A long tension spring opens our circuit breaker. Its fixed end is an M12 eye bolt with a nut on each side of the lug that you are to design. The lug stands on the side wall of a welded steel box inside the beam.

Measure from the shaft that crosses this box, at the box's mid-depth. The wall is upright, reaches from 46 mm in front to 40 mm behind, and ends 150 mm above the shaft. The eye bolt's line is 75.8 mm above and 107 mm behind, square to the wall, and pulls away from it. The pull swings between 725 and 1130 N, 10,000 times.

A tie rod runs parallel to the bolt, 106.2 mm above and 63.4 mm behind; its lock nut measures 20.8 mm over corners. Stay within 130 mm behind the shaft's middle, since a cover closes the beam behind that. Some rain gets in. One per breaker, 600 a year.

The spring pulls 67 mm beyond the edge of the wall, so the lug is a short cantilever bent across its thickness. I cut it by laser from 15.88 mm S235 plate, weld it flat on the wall and paint it with the beam.

At the wall's edge the moment is 1130 x 67 = 76 N m. An arm 32 mm high has a section modulus of 32 x 15.88²/6 = 1345 mm3, so it sees 56 MPa. Plate half as thick would see four times that.

The arm is centred on the bolt's line. Its top then passes about 4 mm under the tie rod's lock nut, which leaves no room for a taller arm. The root lies in front of the rod and can rise beside it: it is 68 mm wide and 64 to 74 high. Its width holds the pull on the rear weld to 1130 x 141/68 = 2340 N.

A 10 mm radius eases the corner between arm and root. The bolt's hole is 13.5 mm.

The model, in build123d:

```python
"""Anchor lug. Welded flat on the side wall of the box; its arm passes under the tie rod.

x runs to the rear from the shaft's middle, y runs up with the shaft at 535, and z runs from the wall's face toward the spring.
"""

import math
from build123d import *

def polar(radius, angle):
    return Vector(radius * math.cos(math.radians(angle)), radius * math.sin(math.radians(angle)))


PLATE_16 = 15.88
CLEAR = {4: 4.5, 5: 5.5, 6: 6.6, 8: 9, 10: 11, 12: 13.5, 16: 17.5}  # clearance holes
PITCH = 710
BOX_D = 80
POLE_XS = (-PITCH, 0, PITCH)
SHAFT_Z = 535
SWING = 45  # of the pole shafts, anticlockwise to open
TIE_RS, TIE_ANGLE = (82, 115), 90 - SWING / 2
OPEN_WIRE = 7.5
OPEN_SPRING_L = 603
OPEN_SPRING_Y = 107
OPEN_HOOK = 14
ANCHOR_W, ANCHOR_ROOT_Z, ANCHOR_ROOT_H = 32, 606, 64
ANCHOR_D = 12
SHAFTS = [Vector(x, SHAFT_Z) for x in POLE_XS]
OPEN_POST = SHAFTS[2] + polar(TIE_RS[0], TIE_ANGLE)
OPEN_SPRING = [OPEN_POST + Vector((OPEN_HOOK + OPEN_WIRE) / 2 - length, 0) for length in (OPEN_SPRING_L, 0)]
OPEN_ANCHOR = OPEN_SPRING[0] - Vector(1, 0)


def outline(*corners):
    """A polygon through corners (x, y), or (x, y, radius) where they are rounded."""
    points = [tuple(c)[:2] for c in corners]
    clockwise = sum(a[0] * b[1] - a[1] * b[0] for a, b in zip(points, points[1:] + points[:1])) < 0
    rounded = [c for c in corners if isinstance(c, tuple) and len(c) == 3]
    with BuildSketch() as sketch:
        Polygon(*(points[::-1] if clockwise else points), align=None)
        for radius in sorted({c[2] for c in rounded}):
            fillet([v for v in sketch.vertices() if any(c[2] == radius and math.dist((v.X, v.Y), c[:2]) < 1e-4 for c in rounded)], radius)
    return sketch.sketch


w, z, end, top = BOX_D / 2, OPEN_ANCHOR.Y, OPEN_SPRING_Y + ANCHOR_W / 2, ANCHOR_ROOT_Z + ANCHOR_ROOT_H
low, high = z - ANCHOR_W / 2, z + ANCHOR_W / 2
with BuildPart() as lug:
    extrude(outline((6 - w, ANCHOR_ROOT_Z), (w, low), (end, low, 8), (end, high, 8), (w - 6, high, 10), (w - 6, top), (6 - w, top)), PLATE_16)
    with Locations((OPEN_SPRING_Y, z)):
        Hole(CLEAR[ANCHOR_D] / 2)

result = lug.part
```
